We need the housing over a robot vacuum's right drive wheel: it carries the swinging gear arm and keeps dirt out. Points are (out from the robot's middle, back from the axle, up from the floor), in mm.

- Chassis top: 14.2 up. Tapping screws, 2.9 x 9.5, come from below at (99.5, 21), (114, 43), (149, −10); pegs, 2.4 x 4, at (99.5, 6), (149, 14).
- Wheel: 68 diameter, 107 to 123 out, axle 34 up.
- Arm: 98.5 to 141.5 out, motor top 61 up. It swings down 24° on a 4 x 40 steel pin, 93.5 to 133.5 out, at 70 ahead, 22 up. At rest its 44 mm round case, centred on the axle, needs a stop.
- Spring: 6 mm, 11 N, from the arm's horn at (131, −63, 70) to 10 back.
- Lift switch: holes 2 mm, 6.5 apart, about (115, −36), 59 to 65 up.
- Motor cable leaves at (102, −34).
- Limits: no nearer the middle than 95, no higher than 75.

Wheel load 16 N, triple in knocks. 100,000 a year.

A cover that is open below comes straight off a mould's core, so this is one ABS moulding with 1.8 mm walls. Two boxes run into each other. The arm's has its ceiling at 65 mm. The wheel's rises to 70 mm, 2 mm above the tyre.

The pivot pin is pressed into 3.97 mm bores in both side walls, which one side core forms in line. It is thus held on both sides of the arm.

A block hangs from the ceiling to 56 mm, right above the axle, and stops the case there. The wheel's load thus enters the roof close to the axle. The block stands 16.5 mm outside the wheel's middle, and the pivot pin holds the twist that this leaves.

The horn and spring pass through a slot in the roof to a post at the rear. A shelf under the slot catches the spring as it sinks with the dropping wheel. The slot alone would let dirt through: it is open over 25.5 x 24.8 mm round the horn, and 6.8 mm wide along the spring as far as the shelf. A 1.2 mm rim therefore stands round horn, slot and post. It ends level at 73.5 mm, 0.4 mm above the post, and carries a flat cover. This is a separate piece, since the spring is hooked in from above first. Its designer is asked for 1 mm of ABS to the rim's outline: 28.3 x 27.6 mm over the horn, then 9.6 mm wide to the rear, 85.1 mm long in all. Glued on all round, it shuts the slot and ends at 74.5 mm, within the limit of 75 mm. Two 1.95 mm pins under the roof take the switch. Lugs at the foot hold 2.3 mm pilots for the screws and holes for the pegs.

The model, in CadQuery:

```python
"""Right wheel housing."""

import math
import cadquery as cq

WALL = 2.2
THIN = 1.8
DRAFT = 0.6
PLAY = 0.2
BIG_PILOT = 2.3
BIG_BOSS = 6.2
LEAD_IN, PEG_D, PEG_H = 0.4, 2.4, 4
CORNER_R = 1
FLOOR = 12
FLOOR_TOP = FLOOR + WALL
WHEEL_D = 68
WHEEL_W = 16
TRACK = 230
AXLE_Z = WHEEL_D / 2
ARM_X = TRACK / 2 + WHEEL_W / 2 + 1  # the gear arm's back
ARM_PIVOT = (-70, -12)
ARM_PIN_D = 4
ARM_LUG = (-25.5, 7)
ARM_DROP = 24
ARM_HORN = (-63, 35.9)
CASE_WALL = 2
HOUSING_ROOF, HOUSING_SCREWS, HOUSING_PEGS = 67, [(99.5, 21), (114, 43), (149, -10)], [(99.5, 6), (149, 14)]
SPRING_X = 131
SPRING_HOOK = 10
LIFT_SWITCH_X, MOTOR_LEAD = 115, (102, -34)
SWITCH_PINS = 6.5
SWITCH_T = 5.8
SWITCH_WORKED = 5.75


def polar(r, angle, about=(0, 0)):
    return about[0] + r * math.cos(math.radians(angle)), about[1] + r * math.sin(math.radians(angle))


def bearing_of(a, b):
    return math.degrees(math.atan2(b[1] - a[1], b[0] - a[0]))


def rect(x0, x1, y0, y1, r=0):
    sketch = cq.Sketch().polygon([(x0, y0), (x1, y0), (x1, y1), (x0, y1), (x0, y0)])
    return sketch.vertices().fillet(r).reset() if r else sketch


def discs(d, spots):
    return cq.Sketch().push(spots).circle(d / 2).reset()


def hull(a, ra, b, rb):
    """A taut band round two circles."""
    way = bearing_of(a, b)
    turn = math.degrees(math.acos((ra - rb) / math.dist(a, b)))
    a0, a1 = polar(ra, way - turn, a), polar(ra, way + turn, a)
    b0, b1 = polar(rb, way - turn, b), polar(rb, way + turn, b)
    return (
        cq.Sketch()
        .segment(a0, b0)
        .arc(b0, polar(rb, way, b), b1)
        .segment(b1, a1)
        .arc(a1, polar(ra, way + 180, a), a0)
        .assemble()
    )


def prism(sketch, start, end, taper=DRAFT):
    """The sketch extruded from start to end along z, narrowing on the way by the taper."""
    solid = cq.Workplane("XY").placeSketch(sketch).extrude(abs(end - start), taper=taper)
    if end < start:
        solid = solid.mirror("XY")
    return solid.translate((0, 0, start))


def rounded(solid, radius):
    """The solid with the edges of its top rounded."""
    return solid.faces(">Z").edges().fillet(radius)


HORN_D = 4.4
HORN_DROPPED = polar(math.dist(ARM_PIVOT, ARM_HORN), bearing_of(ARM_PIVOT, ARM_HORN) - ARM_DROP, ARM_PIVOT)
LIFT_SWITCH = (LIFT_SWITCH_X, round(HORN_DROPPED[0] + HORN_D / 2 + SWITCH_WORKED - 0.1, 1))  # it hangs under the housing's roof
LIFT_SWITCH_Z = HOUSING_ROOF - 2 - SWITCH_T
ARM_ROOM_R = 20  # round the axle
SPRING_Z = AXLE_Z + ARM_HORN[1]
PIVOT_END, HOUSING_R = ARM_LUG[1] + 2.5, 1.8
HOUSING_RIM = SPRING_Z + 3.6  # a flat cover, 1 mm thick, is glued on here


def housing_plan(out):
    """The rooms of a wheel housing seen from above, grown by out: the gear arm's with its motor, and the wheel's."""
    inner, step, lug, outer, r = ARM_X + ARM_LUG[0] - 0.7 - out, 104.5 - out, ARM_X + ARM_LUG[1] + 0.7 + out, 143 + out, HOUSING_R + out
    front, front_step, back_step, back = -77 - out, -67.5 - out, -23 + out, 28.5 + out
    arm = (
        cq.Sketch()
        .polygon([
            (inner, front), (lug, front), (lug, front_step), (outer, front_step),
            (outer, back), (step, back), (step, back_step), (inner, back_step), (inner, front),
        ])
        .vertices("not (<X or >X or <Y or >Y)")  # the two inside corners
        .fillet(CORNER_R + THIN - out)
        .reset()
        .vertices("<X or >X or <Y or >Y")
        .fillet(r)
        .reset()
    )
    return arm, rect(step, ARM_X + 2 + out, -28 - out, 37 + out, r)


def spring_room(out, start, end):
    """The room above the roof for horn, spring and post, grown by out."""
    horn = rect(LIFT_SWITCH_X - 5 - out, SPRING_X + 4.5 + out, -66.3 - out, -41.5 + out)
    spring = rect(SPRING_X - 3.4 - out, SPRING_X + 3.4 + out, -42, SPRING_HOOK + 6 + out)
    return prism(horn, start, end).union(prism(spring, start, end))


def make_left_wheel_housing():
    wheel_roof = WHEEL_D + 2
    arm, wheel = housing_plan(THIN)
    housing = rounded(prism(arm, FLOOR_TOP, HOUSING_ROOF), CORNER_R + THIN).union(
        rounded(prism(wheel, FLOOR_TOP, wheel_roof + THIN), CORNER_R + THIN)
    )

    # Lugs at the foot of the wall, each webbed to a point in it: pilots for screws from below, then holes that drop over pegs.
    walls = ((104, 21), (114, 38), (144, -10), (104, 6), (144, 14))
    for spot, wall in zip(HOUSING_SCREWS + HOUSING_PEGS, walls):
        height = 11 if spot in HOUSING_SCREWS else PEG_H + 1
        housing = housing.union(prism(hull(spot, BIG_BOSS / 2, wall, 0.9), FLOOR_TOP, FLOOR_TOP + height))
    housing = (
        housing
        .cut(prism(discs(BIG_PILOT, HOUSING_SCREWS), FLOOR_TOP, FLOOR_TOP + 11))
        .cut(prism(discs(PEG_D + PLAY, HOUSING_PEGS), FLOOR_TOP, FLOOR_TOP + PEG_H + 1))
        .cut(prism(discs(PEG_D + PLAY + 2 * LEAD_IN, HOUSING_PEGS), FLOOR_TOP, FLOOR_TOP + LEAD_IN + 0.1, 45))
    )

    for sketch, top in zip(housing_plan(0), (HOUSING_ROOF - 2, wheel_roof)):
        housing = housing.cut(rounded(prism(sketch, FLOOR_TOP, top), CORNER_R))

    upper_stop = prism(rect(ARM_X + 3, ARM_X + 12, -1, 1), HOUSING_ROOF - 2, AXLE_Z + ARM_ROOM_R + CASE_WALL)
    rim = spring_room(1.5, HOUSING_ROOF - 1, HOUSING_RIM)  # the cover's rim, rooted below the roof's rounded edge
    hook = prism(rect(SPRING_X - 1.7, SPRING_X + 1.7, SPRING_HOOK, SPRING_HOOK + 3), HOUSING_ROOF, SPRING_Z + 3.2)  # the spring's hook
    rest = prism(rect(SPRING_X - 4.5, SPRING_X + 5.5, -4, SPRING_HOOK + 2), HOUSING_ROOF - 4, HOUSING_ROOF - 2, 0)  # the spring sinks onto this as the wheel drops
    horn_slot = prism(rect(LIFT_SWITCH_X - 5, SPRING_X + 4.5, -66.3, -41.5), HOUSING_ROOF - 2, HOUSING_ROOF, 0)
    spring_slot = prism(rect(SPRING_X - 3.4, SPRING_X + 3.4, -42, SPRING_HOOK), HOUSING_ROOF - 2, HOUSING_ROOF, 0)
    switch_pins = prism(discs(1.95, [(LIFT_SWITCH[0] + s * SWITCH_PINS / 2, LIFT_SWITCH[1]) for s in (1, -1)]), HOUSING_ROOF - 2, LIFT_SWITCH_Z)
    pivot_bore = (
        cq.Workplane("YZ", origin=(60, 0, 0))
        .center(ARM_PIVOT[0], AXLE_Z + ARM_PIVOT[1])
        .circle((ARM_PIN_D - 0.03) / 2)
        .extrude(ARM_X + PIVOT_END - 60)
    )
    return (
        housing
        .union(upper_stop)
        .union(rim)
        .cut(spring_room(0.3, HOUSING_RIM, HOUSING_ROOF))
        .union(hook)
        .union(rest)
        .cut(horn_slot)
        .cut(spring_slot)
        .union(switch_pins)
        .cut(pivot_bore)
        .cut(prism(discs(6, [MOTOR_LEAD]), HOUSING_ROOF - 2, HOUSING_ROOF, 0))  # the motor's cable
    )


result = make_left_wheel_housing().mirror("YZ")
```
